Each half of a wafer prealigner's shelves stands on a horizontal arm that slides 6 mm outward; distances are from the central axis, heights from the guide rail's seat. The arm sits on two guide blocks, 8 mm wide with tops at height 4, centred at 43.2 and 59.7 mm, each with two M2 threads 5.5 mm apart. At 25 mm it carries a 7 mm roller on a 3 mm pin. A return spring runs beneath it from a fixed pin at 77.5 mm to a post on the arm at 100 mm. A sensor under the floor at height -6, 3.75 mm to the side of the arm's centre line, reads two magnets near 79.5 and 73.5 mm. The shelf's upright, 10 mm wide, stands at height 10 from 153 to 164.5 mm, on four M2 screws from below. The chuck turns above height 10.5. A jammed lift can push the shelf up with 28 N, 145 mm out. 600 a year.

The arm has to bridge from the guides to the upright under the chuck, and hide blocks, rail and spring on the way. It is milled from 6061-T6, 10 mm wide, with channels open from below.

Over the guide blocks a roof 4 mm thick remains, with the M2 heads sunk 2.1 mm into it. The top lies at height 8 there and rises to 10 at the upright, so the chuck passes over.

Beyond the guide blocks the underside drops to height -3.5, which brings the magnets near the sensor and gives depth where the spring's channel is cut. From 92 mm on it slopes up toward the upright's seat.

In a jam the bending moment at the outer screw slot is 28 x 80 = 2240 N mm. I estimate 110 MPa there, against about 270 MPa yield. A thin tongue at the inner end holds the roller's pin. Three 1.5 mm holes let grease reach the guides.

The model, in CadQuery:

```python
"""Beam. Along y, outward; z = 0 at its underside beside the guide blocks, 0.5 above the guide rail's seat."""

import cadquery as cq

SPREAD = 6
SMALL_BEARING = (3, 7, 3)  # 683
YOKE_TOP_Z = 146
BEAM_TOP_Z = 154
BEAM_W, BEAM_ROOT, BEAM_STEP, BEAM_Z, BEAM_KEEL_Z = 10, 30.5, 72, 146.5, 142.5
BEAM_WINDOW_Y, BLOCK_SUNK, SPRING_SCREW_SUNK, GREASE_YS, GREASE_D = 133.3, 2.1, 2.3, (35, 51.5, 68), 1.5
BEAM_WINDOW = (16.5, 6)
BEAM_DIP = 0.7
BEAM_HEEL_H = 4.5
BEAM_HEEL_R = 3.5
BLOCK_YS, BLOCK_PITCH, GUIDE_H = (43.2, 59.7), 5.5, 4
RAIL_Y = 35
RAIL_L = 40
ROLLER_Y = 25
ROLLER_D = SMALL_BEARING[1]
SPRING_SCREW_Y = 100
BEAM_ROOF, SPRING_WAY_ROOF, TONGUE_T = YOKE_TOP_Z + GUIDE_H - BEAM_Z, 1.8, 2.3
BEAM_CHANNELS = {"spring": (5, SPRING_SCREW_Y + 4, SPRING_WAY_ROOF), "rail": (5, RAIL_Y + RAIL_L + 2, BEAM_ROOF), "blocks": (8.3, 70, BEAM_ROOF)}  # width, end, roof
BEAM_MAGNET, BEAM_SENSOR = (1.5, 3), (3.75, 79.5)
BEAM_MAGNETS = [(BEAM_SENSOR[0], BEAM_SENSOR[1] - travel) for travel in (0, SPREAD)]  # over the sensor: a north pole when shut, a south pole when spread
RISER_Y, RISER_T, RISER_TOE, RISER_Z = 160.5, 4, 7.5, 156
RISER_SCREWS = [(x, RISER_Y + y) for x in (-2.6, 2.6) for y in (-4.8, 0.5)]
BEAM_KEEL_Y, BEAM_CREST_Y = 92, 143
BEAM_END_H = 6
BEAM_CHAMFER = 1.2
RISER_SEAT_T = 3
PIN_PRESS = 0.01  # the hole for the roller's 3 mm pin is reamed so much under size
GLUE_GAP = 0.1
CLEAR = {1.6: 1.8, 2: 2.4, 2.5: 2.9, 3: 3.4, 4: 4.5, 6: 6.6}
RECESS = {1.6: 3.3, 2: 4.2, 2.5: 4.8, 3: 6.3, 4: 8}


def slab(corners):
    """A side outline (y, z), extruded over the width of the beam."""
    return cq.Workplane("YZ").polyline(corners).close().extrude(BEAM_W / 2, both=True)


def block(xs, ys, zs):
    """A box between limits."""
    return (
        cq.Workplane("XY")
        .box(xs[1] - xs[0], ys[1] - ys[0], zs[1] - zs[0], centered=False)
        .translate((xs[0], ys[0], zs[0]))
    )


def slots(points, length, width, start, end):
    """Slots along y."""
    return cq.Workplane("XY", origin=(0, 0, start)).pushPoints(points).slot2D(length, width, 90).extrude(end - start)


def drill(points, z, d, depth):
    """Round cutters that go up from z."""
    return cq.Workplane("XY", origin=(0, 0, z)).pushPoints(points).circle(d / 2).extrude(depth)


BLOCK_SCREWS = [(0, y + s * BLOCK_PITCH / 2) for y in BLOCK_YS for s in (-1, 1)]

half, end, floor = BEAM_W / 2, RISER_Y + RISER_T, BEAM_KEEL_Z - BEAM_Z
top, seat = BEAM_TOP_Z - BEAM_Z, RISER_Z - BEAM_Z
toe = RISER_Y - RISER_TOE
side = [(BEAM_ROOT, 0), (BEAM_STEP, 0), (BEAM_STEP, floor), (BEAM_KEEL_Y, floor), (toe, seat - BEAM_END_H), (toe, seat), (BEAM_CREST_Y, seat), (BEAM_STEP, top), (BEAM_ROOT, top)]
beam = (
    slab(side)
    .edges()
    .filter(lambda e: abs(e.Center().x) > half - 0.01 and min(v.Z for v in e.Vertices()) > top - 0.01)
    .chamfer(BEAM_CHAMFER)
)

# seat of the riser
heel = (
    slab([(toe, seat - BEAM_END_H), (end, seat - BEAM_HEEL_H), (end, seat), (toe, seat)])
    .edges("|X and >Y")
    .edges("<Z")
    .fillet(BEAM_HEEL_R)
)
beam = beam.union(heel)

# the chamfers run out round
for s in (-1, 1):
    tip = cq.Vector(s * (half - BEAM_CHAMFER - 0.15), toe, seat + 0.15)
    beam = beam.cut(cq.Workplane(obj=cq.Solid.makeCone(0, 2, 2, tip, cq.Vector(s, 0, 0))))

for wide, far, roof in BEAM_CHANNELS.values():
    beam = beam.cut(block((-wide / 2, wide / 2), (ROLLER_Y, far), (floor, roof)).edges("|Z").fillet(1.5))

# tongue for the roller
tongue = (
    block((-ROLLER_D / 2, ROLLER_D / 2), (ROLLER_Y - ROLLER_D / 2, BEAM_ROOT), (BEAM_ROOF, BEAM_ROOF + TONGUE_T))
    .edges("|Z and <Y")
    .fillet(3.4)
)

# dip before the riser
dip = (
    slab([(BEAM_CREST_Y, seat), (toe - 2, seat - BEAM_DIP), (toe - 0.5, seat)])
    .edges("|X")
    .edges("<Z")
    .fillet(2)
)

beam = (
    beam.union(tongue)
    .cut(drill([(0, ROLLER_Y)], 0, SMALL_BEARING[0] - PIN_PRESS, top))
    .cut(slots([(0, y) for y in BLOCK_YS], BLOCK_PITCH + 5, 5, top - BLOCK_SUNK, top))
    .cut(drill(BLOCK_SCREWS, 0, CLEAR[2], top))
    .cut(drill([(0, y) for y in GREASE_YS], 0, GREASE_D, top))  # for grease
    .cut(drill(BEAM_MAGNETS, floor, BEAM_MAGNET[0] + GLUE_GAP, BEAM_MAGNET[1]))
    .cut(drill([(0, SPRING_SCREW_Y)], 0, 3, seat))
    .cut(drill([(0, SPRING_SCREW_Y)], top - SPRING_SCREW_SUNK, RECESS[3], seat))
    .cut(slots([(0, BEAM_WINDOW_Y)], *BEAM_WINDOW, floor, seat))
    .cut(dip)
    .cut(slab([(BEAM_ROOT, top - BEAM_CHAMFER), (BEAM_ROOT + BEAM_CHAMFER, top), (BEAM_ROOT, top)]))  # chamfer at the root
    .cut(drill(RISER_SCREWS, 0, RECESS[2], seat - RISER_SEAT_T))
    .cut(drill(RISER_SCREWS, 0, CLEAR[2], seat))
)
for _, y in RISER_SCREWS[:2]:
    beam = beam.cut(block((-half, half), (y - 1.2, y + 1.2), (0, seat - RISER_SEAT_T)))  # the counterbores open to the sides

result = beam
```
